The moving platform of a folded-card delta robot holds a felt pen upright and ties three legs together. Twenty a year, built by hand, used indoors.

Datum: the pen's axis, with z = 0 in the plane of the three wrist axes. These lie 27 mm from the centre, 120° apart.

- Legs: each wrist brings a flat tongue of 0.25 mm card, 22.6 mm wide at its root and 14 mm long, to be glued against your underside at z = 0.1. It ends in a key 14 mm wide that turns up by 36° at 13 mm from the centre and must locate the leg. Stay 1.2 mm inboard of each wrist axis, so that the hinge can bend.
- Pen: 8 mm in diameter. It needs a guide at your floor and a second one about 19 mm up. That second guide is a separate card piece, which glues inside you and needs upright faces at least 13 mm high.

The pen presses with 0.5 N; 20 g may ride beside it.

The platform must be stiff between three legs and tall enough to guide the pen twice, yet light. One blank of 0.4 mm card does this when folded into a shell.

The floor has six sides. Three of them, 25 mm long, face the legs; from the other three rise walls that lean inward to a triangle of 17 mm radius at 18 mm height. Each wall carries on upward as one side of a collar 14 mm high, which gives the second guide its upright glue faces. The top is at 32 mm.

Each wall also carries a gable that closes the lobe above one leg. The gables' free edges keep gaps of about 1 mm and are closed with tape.

The floor has an 8.1 mm pen hole and three slots of 1.2 × 14.1 mm. Each takes a sloping 14 mm key with 0.1 mm of play sideways, so the legs are placed by the cut card and not by measuring.

The part in build123d (millimetres):

```python
"""Platform."""

import math
from collections import namedtuple
from build123d import *

LEGS = {1: 0, 2: 120, 3: 240}
PAIR_W = 25  # between the two swing creases of a forearm
WRIST_R = 27
DROOP = 36  # upper arms below level
CARD = 0.4  # 300 g/m2
YOKE_CARD = 0.25  # 200 g/m2: the yokes carry 18 of the 21 working creases, which the servos must bend
STACK = (CARD + YOKE_CARD) / 2  # from the middle of a floor to that of the tongue glued on it
CREASE_R = 0.4  # inside radius of a fixed fold
HINGE_GAP = 1.2  # from a working crease to the link on each side of it
FLEX_L = HINGE_GAP * math.pi / 2  # the length of card that bends in a working crease
TONGUE_L = 14
LOBE_R, LOBE_H = 17, 18
COLLAR_H = 14
CORNER_GAP = 1.1  # keeps the free edges of the platform's facets apart
KEY_SLOT = (1.2, 14.1)
PEN_HOLE_D = 8.1  # floor and deck guide the pen
Y = Vector(0, 1, 0)
Z = Vector(0, 0, 1)
Facet = namedtuple("Facet", "corners parent bow working", defaults=(None, 0, False))
Fold = namedtuple("Fold", "parent child near far onward toward radius angle")  # near, far: its edges on parent and child
CARD_R = CREASE_R + CARD / 2


def turned(point, angle):
    return point.rotate(Axis.Z, angle)


def normal(corners):
    return (corners[1] - corners[0]).cross(corners[2] - corners[1]).normalized()


def inward(corners, at, along):
    """The way from the line through at into the facet."""
    way = sum(corners, Vector()) / len(corners) - at
    return (way - along * way.dot(along)).normalized()


def set_back(corners, at, way):
    """What is left of a facet beyond the line through at."""
    left = []
    for p, q in zip(corners, corners[1:] + corners[:1]):
        u, v = (p - at).dot(way), (q - at).dot(way)
        if u > -1e-6:
            left.append(p)
        if u * v < 0 and min(abs(u), abs(v)) > 1e-6:
            left.append(p + (q - p) * (u / (u - v)))
    return left


def creased(blank, crease_radius=CARD_R):
    """The flat panels that the folds leave of the facets, and the folds between them."""
    panels, lines, folds = [facet.corners for facet in blank], [], []
    for child, (corners, parent, bow, working) in enumerate(blank[1:], 1):
        at, along = corners[0], (corners[1] - corners[0]).normalized()
        back, on = inward(blank[parent].corners, at, along), inward(corners, at, along)
        angle = (-back).get_angle(on)
        radius = FLEX_L / math.radians(angle) if working else bow or crease_radius
        tangent = radius * math.tan(math.radians(angle / 2))
        sides = [(parent, at + back * tangent, back), (child, at + on * tangent, on)]
        for k, line, way in sides:
            panels[k] = set_back(panels[k], line, way)
        lines.append((sides, along, radius, angle))
    for sides, along, radius, angle in lines:
        (parent, _, back), (child, _, on) = sides
        spans = [sorted((p - line).dot(along) for p in panels[k] if abs((p - line).dot(way)) < 1e-5) for k, line, way in sides]
        if not blank[child].bow:  # a crease ends square, which relieves the corner
            spans = 2 * [(max(span[0] for span in spans), min(span[-1] for span in spans))]
        near, far = ([line + along * span[0], line + along * span[-1]] for (_, line, _), span in zip(sides, spans))
        folds.append(Fold(parent, child, near, far, -back, (on - back * on.dot(back)).normalized(), radius, angle))
    return panels, folds


def fold(blank, thickness=CARD, crease_radius=CARD_R, lift=Vector()):
    """Sheet features for the open part: an extruded panel for each facet, a revolved bend for each fold.
    lift: for a layer that lies on the card, the way to its middle from the first facet."""
    panels, folds = creased(blank, crease_radius)
    lifts = [lift]
    for f in folds:
        lifts.append(lifts[f.parent].rotate(Axis((0, 0, 0), f.onward.cross(f.toward)), f.angle))
    for corners, off in zip(panels, lifts):
        skin = [p + off - normal(corners) * thickness / 2 for p in corners]
        extrude(Face(Wire.make_polygon(skin)), thickness, dir=normal(corners))
    for f in folds:
        bowed, along = blank[f.child].bow, (f.near[1] - f.near[0]).normalized()
        start, end, half = f.near[0] - along * bowed, f.near[1] + along * bowed, f.toward * thickness / 2
        edge = Face(Wire.make_polygon([p + lifts[f.parent] for p in (start - half, end - half, end + half, start + half)]))
        bend = revolve(edge, Axis(start + f.toward * f.radius, f.onward.cross(f.toward)), f.angle, mode=Mode.PRIVATE)
        if bowed:  # a bow is trimmed in line with its panels
            for near, far in zip(f.near, f.far):
                bend = bend.split(Plane(near, z_dir=inward(f.near, near, (far - near).normalized())))
        add(bend)


LOBE_LEFT, LOBE_RIGHT = (Vector(WRIST_R - HINGE_GAP, side * PAIR_W / 2, STACK) for side in (1, -1))
LOBE_TOP = Vector(LOBE_R, 0, LOBE_H)
KEY_SLOT_R = WRIST_R - TONGUE_L - STACK / math.tan(math.radians(DROOP))  # where a key crosses the middle of the floor


def platform_blank():
    """A six-sided floor; from each long edge rises a wall that carries a side of the collar and the gable of one lobe."""
    blank = [Facet([turned(p, angle) for angle in LEGS.values() for p in (LOBE_RIGHT, LOBE_LEFT)])]
    next_foot, next_top = turned(LOBE_RIGHT, LEGS[2]), turned(LOBE_TOP, LEGS[2])
    gap, rise = (next_top - LOBE_TOP).normalized() * CORNER_GAP, (LOBE_TOP - LOBE_LEFT).normalized() * CORNER_GAP
    wall = [LOBE_LEFT, next_foot - gap / 2, next_top - gap / 2, LOBE_TOP]
    collar = [LOBE_TOP + gap, next_top - gap, next_top - gap + Z * COLLAR_H, LOBE_TOP + gap + Z * COLLAR_H]
    gable = [LOBE_LEFT + rise, LOBE_TOP - rise, LOBE_RIGHT + rise + Y * 2 * CORNER_GAP]
    for angle in LEGS.values():
        this_wall = len(blank)
        blank += [Facet([turned(p, angle) for p in corners], parent) for corners, parent in ((wall, 0), (collar, this_wall), (gable, this_wall))]
    return blank


def key_slots():
    across, along = (size / 2 for size in KEY_SLOT)
    slot = [Vector(KEY_SLOT_R + u * across, v * along, STACK) for u, v in ((-1, -1), (1, -1), (1, 1), (-1, 1))]
    return [[turned(corner, angle) for corner in slot] for angle in LEGS.values()]


with BuildPart() as platform:
    fold(platform_blank())
    Hole(PEN_HOLE_D / 2)
    for slot in key_slots():
        extrude(Face(Wire.make_polygon(slot)), CARD, both=True, mode=Mode.SUBTRACT)

result = platform.part
```
